Needed, 400 a year: the floor and back wall of a bench instrument for protein gels, weighing up to 25 kg on four 15 mm feet at (±330,-170/220); x is from mid-width, y rearward from 258.5 ahead of the wall's outer face, z from the bench. An apron (inner faces x ±370.2, y -208.5, radius 23.5) meets it with M3 at y -165/20/225, z 26, and on the floor stand a bulkhead (-340/-100/150,23), partition (188,-180/-60/225), valve (315,42/78) and drip shield (-320/-140,66/214), all M3, pillars (352,-30/105), 4.2 mm board standoffs (-44/94,-179/-90/-1) and (25,-1), M4 supply (-303/-153,115/165), earth studs (-95,228) (-290,236) (-86,70) and a fan duct, bore 80 square, at (-217,-140). In (x,z) the wall holds a C14 inlet (-40,75), D-sub 9 (122,50.5), 10 mm socket (165,50.5), M4 flush screws (189,36.5/130), cover M3 (-300/0/300,165) and a 16 mm exhaust tube lowered in to (326,165); spills must drain.

The floor must carry 25 kg and let spills drain. I fold it with the back wall from one 1.5 mm steel DC01 sheet, cut, bent and powder coated, so a single earthed piece holds inlet and supply. About 0.48 m² at 11.8 kg/m² makes 5.7 kg; 3 mm sheet would take 11.4 of the 25 kg. Upturned edges, 11 mm at the front and 18 mm at the sides, stiffen the floor; the side ones take the apron's screws. Sheet of 1.5 mm holds three turns of M3, so the threads sit in drawn collars 2.8 mm long. They point down from the floor and inward from the wall, so what is screwed on lies flat. Eighteen 6 mm slots feed the fan and keep fingers out. The front corners are cut at an angle, and a gap of about 9 mm to the apron drains spills. The exhaust notch is open at the top for the tube. A whole rear left foot, 25 mm across at (-330,220), would land on the drip shield's collar and screw tip at (-320,214) and couldn't be glued flat: the centres are 11.7 mm apart and need 14.8. Both places are given, so I have 5 mm sliced off that foot, straight down the side that faces the screw, before it is glued on. The cut face is 7.5 mm from the foot's centre and clears the collar by 1.9 mm, and 86% of the glued face is left.

The model, in FreeCAD:

```python
"""Chassis."""

import FreeCAD as App
import Part
from FreeCAD import Vector
from math import radians, tan

HALF = 375
BACK = 260
EAVE = 185
GAP = 0.3
WALL = 3
VENT_D = 4.6
T, COLLAR_H, FOOT, PAINT = 1.5, 1.3, 15, 0.2
FLOOR = FOOT + T
BASE_X, BASE_FRONT, BASE_BACK, BASE_R = HALF - WALL - GAP, -210, BACK - T, 25
BULKHEAD_Y = 33
PARTITION_X = 176
APRON_SCREWS = [(y, 26) for y in (-165, 20, 225)]
BACK_SCREWS = [(x, 165) for x in (-300, 0, 300)]
BULKHEAD_SCREWS = [(x, BULKHEAD_Y - 10) for x in (-340, -100, 150)]
PARTITION_SCREWS = [(PARTITION_X + 12, y) for y in (-180, -60, 225)]
PILLARS = [(352, -30), (352, 105)]
AUX, WASTE_SOCKET, JACK_PITCH = (122, 50.5), (165, 50.5), 25
JACKS = [(AUX[0] + s * JACK_PITCH / 2, AUX[1]) for s in (-1, 1)]
FLUSH_SCREWS = [(189, 36.5), (189, 130)]
INLET = (-40, 75)
SUPPLY = (-228, 140)
SHIELD_SCREWS = [(x, SUPPLY[1] + y) for x in (-320, -140) for y in (-74, 74)]  # the rear left foot is sliced to clear the one at (-320, 214)
EARTH = (-95, 228)
BOND = (-290, 236)
BED_BOND = (-86, 70)
INLET_SCREWS = [(INLET[0] + s * 31, INLET[1]) for s in (-1, 1)]
SUPPLY_HOLES = [(x, y) for x in (-75, 75) for y in (-25, 25)]
SUPPLY_SCREWS = [(SUPPLY[0] + x, SUPPLY[1] + y) for x, y in SUPPLY_HOLES]
BOARD_AT = (25, -90)
BOARD_HOLES = [(x, y) for x in (-69, 69) for y in (-89, 0, 89)] + [(0, 89)]
BOARD_SCREWS = [(BOARD_AT[0] + x, BOARD_AT[1] + y) for x, y in BOARD_HOLES]
BED_X = -217
BED_Y = -140
INTAKES = [(BED_X + 8.5 * k, BED_Y + y) for k in range(-4, 5) for y in (-19.5, 19.5)]
STAIN_X, STAIN_Y = 272, -3
HEAD_BACK = 33
AIR_OUT = (54, 175)
AIR_D = 16
EXHAUST_FALL = 2.5
EXHAUST_PORT = (STAIN_X + AIR_OUT[0], AIR_OUT[1] - (BASE_BACK - STAIN_Y - HEAD_BACK) * tan(radians(EXHAUST_FALL)))
PINCH = (315, 60)
PINCH_HOLES = [(0, -18), (0, 18)]
PINCH_SCREWS = [(PINCH[0] + x, PINCH[1] + y) for x, y in PINCH_HOLES]
# heights along +z, +x and -y
XY = App.Placement()
SIDE = App.Placement(Vector(), App.Rotation(Vector(1, 1, 1), 120))
FACE = App.Placement(Vector(), App.Rotation(Vector(1, 0, 0), 90))


def lean(height, angle):
    return abs(height) * tan(radians(angle))


def block(x0, x1, y0, y1, z0, z1, plane=XY):
    box = Part.makeBox(x1 - x0, y1 - y0, abs(z1 - z0), Vector(x0, y0, min(z0, z1)))
    return box.transformed(plane.toMatrix())


def pad(at, size, z0, z1, plane=XY):
    return block(at[0] - size[0] / 2, at[0] + size[0] / 2, at[1] - size[1] / 2, at[1] + size[1] / 2, z0, z1, plane)


def posts(spots, d, z0, z1, plane=XY, taper=0):
    """Round posts that narrow by taper on their way from z0 to z1."""
    height, way = abs(z1 - z0), Vector(0, 0, z1 - z0)
    shapes = []
    for x, y in spots:
        if taper:
            post = Part.makeCone(d / 2, d / 2 - lean(height, taper), height, Vector(x, y, z0), way)
        else:
            post = Part.makeCylinder(d / 2, height, Vector(x, y, z0), way)
        shapes.append(post.transformed(plane.toMatrix()))
    return shapes


def bent(plane, line, z0, z1, r=T, t=T):
    """Sheet bent along a middle line, with inside radius r."""
    line = [Vector(x, y, z0) for x, y in line]
    ways = [(b - a).normalize() for a, b in zip(line, line[1:])]
    turns = list(zip(line, ways[:1] + ways, ways + ways[-1:]))
    corners = [(at + Vector(0, 0, side * t / 2).cross(a + b) / (1 + a.dot(b)), side * a.cross(b).z) for side in (-1, 1) for at, a, b in turns[::-side]]
    points = [corner for corner, _ in corners]
    sheet = Part.Face(Part.makePolygon(points + points[:1])).extrude(Vector(0, 0, z1 - z0))
    for corner, inside in corners:
        if inside:
            middle = corner + Vector(0, 0, (z1 - z0) / 2)
            edges = [e for e in sheet.Edges if e.CenterOfMass.distanceToPoint(middle) < 0.01]
            sheet = sheet.makeFillet(r if inside > 0 else r + t, edges)
    return sheet.transformed(plane.toMatrix())


def collars(sheet, spots, z, way=1, plane=XY):
    """Drawn collars, tapped M3, on the sheet's face at z."""
    sheet = sheet.fuse(posts(spots, 3 + T, z, z + way * COLLAR_H, plane))
    return sheet.cut(posts(spots, 3, z - way * T, z + way * COLLAR_H, plane))


def exhaust_notch(way):
    """The back wall and the rear cover close round the exhaust tube from below and above."""
    return pad((EXHAUST_PORT[0], EXHAUST_PORT[1] + way * 4), (AIR_D + 1, AIR_D + 8.4), T - BASE_BACK, -BACK, FACE)


side, back, front, z = BASE_X - T - PAINT, BASE_BACK - T, BASE_FRONT + T + PAINT, FOOT + T / 2

front_bend = bent(SIDE, [(front + T / 2, 26), (front + T / 2, z), (BASE_FRONT + BASE_R, z)], BASE_R - BASE_X, BASE_X - BASE_R)
back_bend = bent(SIDE, [(back - 8, z), (back + T / 2, z), (back + T / 2, 40)], 2 * T - side, side - 2 * T)
tray = bent(FACE, [(T / 2 - side, 33), (T / 2 - side, z), (side - T / 2, z), (side - T / 2, 33)], 8 - back, -BASE_FRONT - BASE_R)

# the corners stay open to drain, but too narrow for a finger
corners = Part.Face(Part.makePolygon([
    Vector(BASE_R - BASE_X, front + 2 * T, FOOT),
    Vector(BASE_X - BASE_R, front + 2 * T, FOOT),
    Vector(side - 2 * T, BASE_FRONT + BASE_R, FOOT),
    Vector(2 * T - side, BASE_FRONT + BASE_R, FOOT),
    Vector(BASE_R - BASE_X, front + 2 * T, FOOT),
])).extrude(Vector(0, 0, T))
back_wall = block(GAP - side, side - GAP, back, BASE_BACK, 26, EAVE - 8)
chassis = tray.multiFuse([front_bend, back_bend, corners, back_wall]).removeSplitter()

chassis = collars(chassis, BULKHEAD_SCREWS + PARTITION_SCREWS + PINCH_SCREWS + SHIELD_SCREWS, FOOT, -1)
for s in (-1, 1):
    chassis = collars(chassis, APRON_SCREWS, s * (side - T), -s, SIDE)
chassis = collars(chassis, BACK_SCREWS + INLET_SCREWS, -back, 1, FACE)

cuts = []
for spots, d in ((PILLARS, 3.4), (BOARD_SCREWS, 4.2), ([EARTH, BOND, BED_BOND], 4), (SUPPLY_SCREWS, VENT_D)):
    cuts += posts(spots, d, FOOT, FLOOR)
for at in INTAKES:
    cuts.append(pad(at, (6, 36), FOOT, FLOOR))
cuts.append(exhaust_notch(1))
for at, size in ((INLET, (48, 28)), (AUX, (18.4, 11))):  # IEC 60320 C14 module; D-sub 9, with webs of one thickness
    cuts.append(pad(at, size, -back, -BASE_BACK, FACE))
for spots, d in (([WASTE_SOCKET], 10.2), (JACKS, 3.2), (FLUSH_SCREWS, 5.5)):
    cuts += posts(spots, d, -back, -BASE_BACK, FACE)
chassis = chassis.cut(cuts)
chassis = chassis.cut(posts(FLUSH_SCREWS, 7.7, -BASE_BACK, -back, FACE, 45))

result = chassis
Part.show(result)
```
